- A pivot pin for three joints of a hand-held grabber: two jaws and a trigger. One design should serve all three.
- Each joint has two plastic cheeks with 3.2 mm holes. Their outer seats are 15 mm apart and lie in round recesses 6.3 mm across and 1 to 1.2 mm deep at the centre.
- The moving piece between the cheeks is 10 to 11.4 mm wide and must still turn freely after fitting, with the cheeks not squeezed together.
- The worst load is 230 N across the pin, from a hard squeeze of the trigger.
- It is fitted at a bench with a small press and never removed.
- Damp floors and wet hands; no rust in normal use.
- 600,000 a year.

A permanent pivot fitted by a small press, 600,000 times a year, suits a semi-tubular rivet. It is cold headed from soft C10C steel and zinc plated against damp.

The shank is 3 mm, which runs freely in the 3.2 mm holes. At 230 N, spread over 10 mm between cheeks whose middles are about 12.9 mm apart, it bends with 230 × (12.9 / 4 − 10 / 8) = 450 N·mm, or about 170 MPa.

The head is 5.4 mm across and 1.2 mm high, so it fits the recess and stands at most about 0.2 mm out of the shallowest one. The tail has a 2 mm bore. Only that thin rim has to be rolled over, to 4.4 mm across, and this takes far less force than upsetting a solid end, which could crack the plastic.

The tail is rolled to a set height that leaves 15 mm under the head. That matches the cheeks' seats, so they aren't drawn together and the moving piece keeps its side play.

The model, in FreeCAD:

```python
"""Rivet. Semi-tubular; its tail is rolled to a set height, so that it leaves the pivot its side play. The head bears on z = 0."""

import math

import FreeCAD as App
import Part
from FreeCAD import Vector

PIN = 3
RIVET_GRIP = 15
RIVET_HEAD = 5.4
RIVET_RISE = 1.2
RIVET_BORE, RIVET_BORE_DEPTH, RIVET_ROLL, RIVET_ROLL_RISE = 2, 1.5, 4.4, 0.6

tail = -RIVET_GRIP - RIVET_ROLL_RISE
crown = RIVET_RISE - 0.4
dome = ((RIVET_HEAD / 2) ** 2 + crown**2) / (2 * crown)  # radius of the domed head
dome_mid = Vector(RIVET_HEAD / 4, 0, RIVET_RISE - dome + math.sqrt(dome**2 - (RIVET_HEAD / 4) ** 2))

head_arc = Part.Arc(Vector(0, 0, RIVET_RISE), dome_mid, Vector(RIVET_HEAD / 2, 0, 0.4))
shank = Part.makePolygon([
    Vector(RIVET_HEAD / 2, 0, 0.4),
    Vector(RIVET_HEAD / 2, 0, 0),
    Vector(PIN / 2, 0, 0),
    Vector(PIN / 2, 0, -RIVET_GRIP),
    Vector(RIVET_ROLL / 2, 0, -RIVET_GRIP),
])
roll_arc = Part.Arc(
    Vector(RIVET_ROLL / 2, 0, -RIVET_GRIP),
    Vector((RIVET_ROLL + RIVET_BORE) / 4, 0, tail),
    Vector(RIVET_BORE / 2, 0, -RIVET_GRIP),
)
bore = Part.makePolygon([
    Vector(RIVET_BORE / 2, 0, -RIVET_GRIP),
    Vector(RIVET_BORE / 2, 0, RIVET_BORE_DEPTH - RIVET_GRIP),
    Vector(0, 0, RIVET_BORE_DEPTH - RIVET_GRIP),
    Vector(0, 0, RIVET_RISE),
])

profile = Part.Wire([head_arc.toShape()] + shank.Edges + [roll_arc.toShape()] + bore.Edges)
result = Part.Face(profile).revolve(Vector(0, 0, 0), Vector(0, 0, 1), 360)
Part.show(result)
```
